This bracket carries a drone's motor on the end of its arm, and the motor's speed controller beneath it.

Origin: where the motor's upright axis crosses the arm's centre line; x outward.

- Arm: oval tube, 38 x 64 mm inside with 17 mm corners, ending at x = -30. Its screw holes for M3 lie at x = -51, at mid-height on both sides.
- Motor: sits on a thin cup whose floor's underside is at z = 46. Four M4 screws from below on a 40 mm circle, at 45° to the arm. The shaft's end screw needs a 20 mm hole.
- Controller: 18 x 32 x 72 mm, top at z = 32, back face at x = 25. It has M3 threads at y = ±10, z = -8, and sheds its heat through that face.
- Three phase leads, 4 mm thick with 5.5 mm connectors, leave outward at z = 15, 8.5 mm apart.
- Supply leads come through the arm.
- Everything outside the tube fits in a 78 mm bore.
- Load: 150 N upward thrust, 5 N m torque.
- 600 a year.

The bracket has to hold a motor, plug into a tube and draw heat from a controller. One piece of 6061-T6 does all three, without joints in the heat's way.

Seen from the side it is a riser, a shelf and a hanging web, each 5 mm thick. That outline is milled through plate, and 6.5 mm radii under the shelf let a stout cutter in. Thrust acts 27.5 mm from the riser's middle: 150 x 27.5 / (40 x 5² / 6) = 25 MPa.

The plug is 29 mm long and 37.6 x 63.6 mm, which leaves 0.2 mm for glue. A 30 x 60 mm passage runs through plug and riser for the supply leads. That leaves side walls of 3.8 mm, enough to tap M3.

The web starts at x = 25, against the controller's back, and ends at z = -14, just below its screws. Three 7 mm holes pass the phase leads. At 40 mm wide, the bracket clears the 78 mm bore by 3 mm at its corners.

The model, in FreeCAD:

```python
"""Motor bracket."""

from math import cos, radians, sin
import FreeCAD as App
import Part
from FreeCAD import Vector

ARM_ANGLES = (225, 315, 45, 135)  # here, where the motor's four screws lie round its axis
M3_CLEAR, M4_CLEAR = 3.4, 4.5
LEAD_IN = 0.4
TUBE_W, TUBE_H, TUBE_R, TUBE_WALL = 40, 66, 18, 1
BOND = 0.2  # glue line; it also takes up the scatter of the drawn tube
END_SPIGOT_L, SPIGOT_SCREW, CABLE_WAY = 29, 8, (30, 60, 14)  # the screws lie that far from the spigot's end
MOUNT_WALL = 2
MOUNT_TOP = 48
TUBE_END, RISER_T, SHELF_T, SHELF_HOLE, WEB_X, WEB_T, WEB_END, BRACKET_R = -30, 5, 5, 20, 25, 5, -14, 6.5
ESC_SCREW = (10, -8)
WEB_HOLE = 7
LEAD_PITCH = 8.5
LEAD_Z = 15
MOTOR_BOLT_R = 20
SPIGOT_IN = -TUBE_WALL - BOND
SHELF_TOP = MOUNT_TOP - MOUNT_WALL


def polar(r, angle):
    return r * cos(radians(angle)), r * sin(radians(angle))


def rod(d, start, end):
    way = Vector(*end) - Vector(*start)
    return Part.makeCylinder(d / 2, way.Length, Vector(*start), way)


def rounded_bar(width, height, radius, start, end):
    """A rounded rectangle stood across an arm, from x = start to x = end."""
    bar = Part.makeBox(end - start, width, height, Vector(start, -width / 2, -height / 2))
    return bar.makeFillet(radius, [e for e in bar.Edges if e.BoundBox.XLength > 0.01 and
                                   e.BoundBox.YLength < 0.01 and e.BoundBox.ZLength < 0.01])


def oval(grow, start, end):
    """The arm tube's section, moved outward."""
    return rounded_bar(TUBE_W + 2 * grow, TUBE_H + 2 * grow, TUBE_R + grow, start, end)


def spigot(x, length):
    """Goes into a tube from the shoulder at x, and takes an M3 screw on each side."""
    end = x - length
    body = oval(SPIGOT_IN, end, x)
    body = body.makeChamfer(LEAD_IN, [e for e in body.Edges if abs(e.CenterOfMass.x - end) < 0.01])
    screw_x = end + SPIGOT_SCREW
    return body.cut(rod(3, (screw_x, -TUBE_W / 2, 0), (screw_x, TUBE_W / 2, 0)))


MOTOR_BOLTS = [polar(MOTOR_BOLT_R, a) for a in ARM_ANGLES]
LEADS = (-LEAD_PITCH, 0, LEAD_PITCH)


def bracket_body():
    """Riser, shelf and the web that carries the speed controller."""
    inner, under = TUBE_END + RISER_T, SHELF_TOP - SHELF_T
    points = [(TUBE_END, -TUBE_H / 2), (inner, -TUBE_H / 2), (inner, under), (WEB_X, under), (WEB_X, WEB_END), (WEB_X + WEB_T, WEB_END),
              (WEB_X + WEB_T, SHELF_TOP), (TUBE_END, SHELF_TOP)]
    outline = Part.makePolygon([Vector(x, -TUBE_W / 2, z) for x, z in points + points[:1]])
    body = Part.Face(outline).extrude(Vector(0, TUBE_W, 0))
    body = body.makeFillet(BRACKET_R, [e for e in body.Edges
                                       if abs(e.CenterOfMass.z - under) < 0.01 and abs(e.CenterOfMass.y) < 0.01])
    # the riser's foot follows the tube's corners
    return body.makeFillet(TUBE_R, [e for e in body.Edges
                                    if abs(e.CenterOfMass.z + TUBE_H / 2) < 0.01 and abs(e.CenterOfMass.y) > 1])


bracket = bracket_body().fuse(spigot(TUBE_END, END_SPIGOT_L)).removeSplitter()

cuts = [rounded_bar(*CABLE_WAY, TUBE_END - END_SPIGOT_L, 0)]
cuts.append(rod(SHELF_HOLE, (0, 0, SHELF_TOP - 10), (0, 0, SHELF_TOP + 10)))
for x, y in MOTOR_BOLTS:
    cuts.append(rod(M4_CLEAR, (x, y, SHELF_TOP - 10), (x, y, SHELF_TOP + 10)))
for d, y, z in [*((WEB_HOLE, y, LEAD_Z) for y in LEADS), *((M3_CLEAR, s * ESC_SCREW[0], ESC_SCREW[1]) for s in (-1, 1))]:
    cuts.append(rod(d, (WEB_X, y, z), (WEB_X + WEB_T, y, z)))

result = bracket.cut(cuts).removeSplitter()
Part.show(result)
```
